Each winding lead of a transformer switch ends in a cable lug for an M10 bolt, and this part joins that lug to a copper stud in the switch's wall. The stud is M16 x 1.5 and stands 15 mm proud of the seat, which is the floor of a rounded metal screening cap. The hole in that floor is 20.5 mm. The cap's wall surrounds the part: 38 mm bore and 16 mm high above the seat at most places, 44 mm bore and 22 mm high at some. The lug's palm is up to 25 mm wide and must clear the cap. The part carries 500 A in oil at 90 °C, must clamp the cap and the seal under it, and may reach 55 mm from the seat. With 42 in each switch, 12,600 are made a year.

Nut and terminal can be one piece, which saves a joint in the current path. ETP copper bar of 24 mm, turned and then milled on two sides, makes it without a die, though half the bar goes to chips; silver keeps the contact faces good in hot oil.

The thread runs 17.5 mm deep, so the 15 mm stud can't bottom before the cap is clamped. The plain tap-drill hole goes on to 20 mm.

The eye is a 10 mm flat with a 10.5 mm hole. The flats start at 22.5 mm, just above the taller cap's rim, and the hole sits 12.5 mm further out, half the lug's palm. That puts it at 35 mm from the seat. At its root the eye is nearly 21.5 x 10 mm, about 2.4 A/mm² at 500 A.

The end is rounded to 9 mm, because a sharp corner on live metal in oil raises the electric field. The flats are milled after that, which by itself leaves sharp edges round the eye and on the step at 22.5 mm, all outside the cap, so these edges are rounded to 1 mm. The eye is turned to 21.5 mm, so that the lathe can round the step's 24 mm rim all the way and the mill need only follow the eye's outline. That leaves a flat 17.8 mm wide, still more than the 16 mm head of an M10 bolt. The hole's rims stay sharp, as they lie under the lug and the bolt, and so does the inner corner at the step, which a 25 mm palm reaches into. The whole part is 46 mm long.

The model, in CadQuery:

```python
"""Terminal nut."""

import cadquery as cq

EYE_AT, EYE_T, EYE_D = 35, 10, 21.5
STEP_AT = EYE_AT - 12.5
ROUND = 1  # on live edges outside the cap


def terminal_nut_blank():
    foot = cq.Workplane("XY").circle(12).extrude(STEP_AT).faces(">Z").edges().fillet(ROUND)
    body = foot.faces(">Z").workplane().circle(EYE_D / 2).extrude(EYE_AT + 11 - STEP_AT).faces(">Z").edges().fillet(9)
    bore = cq.Workplane("XY").circle(7.25).extrude(20)
    thread = cq.Workplane("XY").circle(8).extrude(17.5)  # M16 x 1.5
    return body.cut(bore).cut(thread)


cheeks = (
    cq.Workplane("XY", origin=(0, 0, STEP_AT))
    .pushPoints([(0, side * (EYE_T / 2 + 13) / 2) for side in (1, -1)])
    .rect(26, 13 - EYE_T / 2)
    .extrude(50 - STEP_AT)
)
eye = cq.Workplane("XZ", origin=(0, 0, EYE_AT)).circle(10.5 / 2).extrude(EYE_T, both=True)  # lug M10

flats = terminal_nut_blank().cut(cheeks).faces("|Y")
result = flats.edges("not(<Z)").fillet(ROUND).cut(eye)  # the inner corner at the step stays sharp for the lug
```
